- A handwheel screw lowers this ram, which carries a sprung shoe that holds magnets down on a grinding wheel.
- Datum: the ram's foot in working position, z up along its axis, mm.
- Guide: greased iron bore 40, from z 53 to 173.
- Travel: 5 down, 20 up, ended by stops; the ram must not turn.
- Screw: stainless, Tr20 x 4, fixed in height. Its tip is at z 101 and its thread runs upward from there.
- Stop screw: 10 mm round, from the +x side at z 93; its tip is 13 from the axis.
- Below: a flat crosshead on two M6 screws at x ±11.
- Load: 490 N upward, 94 mm to one side of the axis.
- Coolant spray and grit reach the lower end.
- 40 a year.

The ram slides in iron and also takes a stainless screw, so I make it of bronze and cut the Tr20 x 4 thread straight into it. That saves a separate nut. It is turned from bar.

The offset load gives 490 x 94 = 46 N m. At 140 mm long the ram keeps at least 82 mm in its guide, so the ends bear about 560 N each. Its diameter of 39.95 leaves 0.05 mm of play.

The thread is 50 mm long, and 34 mm stay engaged at the lowest position. Below it a relief and the drill hole leave room for the screw's tip when the ram is up.

One slot, 10.2 wide and 35 long, both stops rotation and ends the 25 mm travel on the 10 mm stop screw. Its floor leaves only 2 mm over the relief, which is the thinnest wall.

The model, in build123d:

```python
"""Pressure ram. Its own nut, Tr20 x 4. A dog screw in the slot keeps it from turning and ends its travel."""

import math
from build123d import *

RUN = 0.05
RAM_D = 40
RAM_Z = 907
RAM_IN = 5
RAM_OUT = 20
DOG_Z = 1000
RAM_L = 140
RAM_NUT_L = 50
RAM_SCREWS = [(-11, 0), (11, 0)]
DOG_D, DOG_PLAY, DOG_FLOOR = 10, 0.2, 12.5
G18, G14, G38, G12 = 9.73, 13.16, 16.66, 20.96
PITCH = {4: 0.7, 5: 0.8, 6: 1, 8: 1.25, 10: 1.5, 12: 1.75, 16: 2, 20: 2.5, G18: 0.907, G14: 1.337, G38: 1.337, G12: 1.814}
ADD, CUT = Mode.ADD, Mode.SUBTRACT
RIGHT = (1, 0, 0)
REAR = (0, 1, 0)
UP = (0, 0, 1)
CENTRE = [(0, 0)]


def ends(span):
    return sorted(span) if isinstance(span, (tuple, list)) else (-span / 2, span / 2)


def across(axis, level):
    """The plane across an axis at that level, and the way of the axis."""
    return {"x": (Plane.YZ.offset(level), RIGHT), "y": (Plane.XZ.offset(-level), REAR), "z": (Plane.XY.offset(level), UP)}[axis]


def outline(corners):
    """A sketch through corners (u, v) or (u, v, radius)."""
    with BuildSketch(mode=Mode.PRIVATE) as sketch:
        with BuildLine():
            Polyline([c[:2] for c in corners], close=True)
        make_face()
        for u, v, radius in (c for c in corners if len(c) == 3 and c[2]):
            fillet(sketch.vertices().sort_by_distance((u, v, 0))[0], radius)
    return sketch.sketch


def pull(sketch, axis, span, mode=ADD):
    low, high = ends(span)
    plane, way = across(axis, low)
    add(extrude(plane * sketch, high - low, dir=way, mode=Mode.PRIVATE), mode=mode)


def rounds(axis, d, span, at=CENTRE, mode=ADD):
    with BuildSketch(mode=Mode.PRIVATE) as sketch, Locations(*at):
        Circle(d / 2)
    pull(sketch.sketch, axis, span, mode)


def holes(axis, d, span, at=CENTRE):
    rounds(axis, d, span, at, CUT)


def tapped(axis, m, face, depth, at=CENTRE):
    """Blind threads from a face; a negative depth runs against the axis. The drill goes three pitches further."""
    holes(axis, m, (face, face + depth), at)
    holes(axis, round(m - PITCH[m], 1), (face, face + depth + math.copysign(3 * PITCH[m], depth)), at)


def slots(axis, width, length, angle, span, at=CENTRE, mode=CUT):
    with BuildSketch(mode=Mode.PRIVATE) as sketch, Locations(*at):
        SlotCenterToCenter(length, width, rotation=angle)
    pull(sketch.sketch, axis, span, mode)


def turned(corners, mode=ADD):
    """Revolves corners (diameter, z) or (diameter, z, radius) about z."""
    revolve(Plane.XZ * outline([(d / 2, *rest) for d, *rest in corners]), Axis.Z, mode=mode)


def flank(start, steps, edge, side):
    """The corners of steps (diameter, up to z) outside (1) or inside (-1); edges are chamfered by edge, or by a step's third number."""
    free = -side * math.inf
    sizes, corners = [free] + [s[0] for s in steps] + [free], []
    for (d, to, *own), before, after in zip(steps, sizes, sizes[2:]):
        first, last = (max(0, min(own[0] if own else edge, side * (d - other) / 2)) for other in (before, after))
        corners += [(d - 2 * side * first, start), (d, start + first), (d, to - last), (d - 2 * side * last, to)]
        start = to
    return list(dict.fromkeys((round(d, 6), round(z, 6)) for d, z in corners))


def stepped(start, steps, bore=0, edge=0):
    """A shaft or bush along z from start, through steps (diameter, up to z); its bore is one diameter, or steps too."""
    inside = bore if isinstance(bore, list) else [(bore, steps[-1][1])]
    turned(flank(start, steps, edge, 1) + flank(start, inside, edge if bore else 0, -1)[::-1])


with BuildPart() as part:
    stepped(0, [(RAM_D - RUN, RAM_L)], edge=1)
    holes("z", 20, (RAM_L - RAM_NUT_L, RAM_L))
    holes("z", 21, (RAM_L - 62, RAM_L - RAM_NUT_L))
    holes("z", 16, (RAM_L - 66, RAM_L))
    slots("x", DOG_D + DOG_PLAY, RAM_IN + RAM_OUT - DOG_PLAY, 90, (DOG_FLOOR, RAM_D), [(0, DOG_Z - RAM_Z + (RAM_IN - RAM_OUT) / 2)])
    tapped("z", 6, 0, 14, RAM_SCREWS)

result = part.part
```
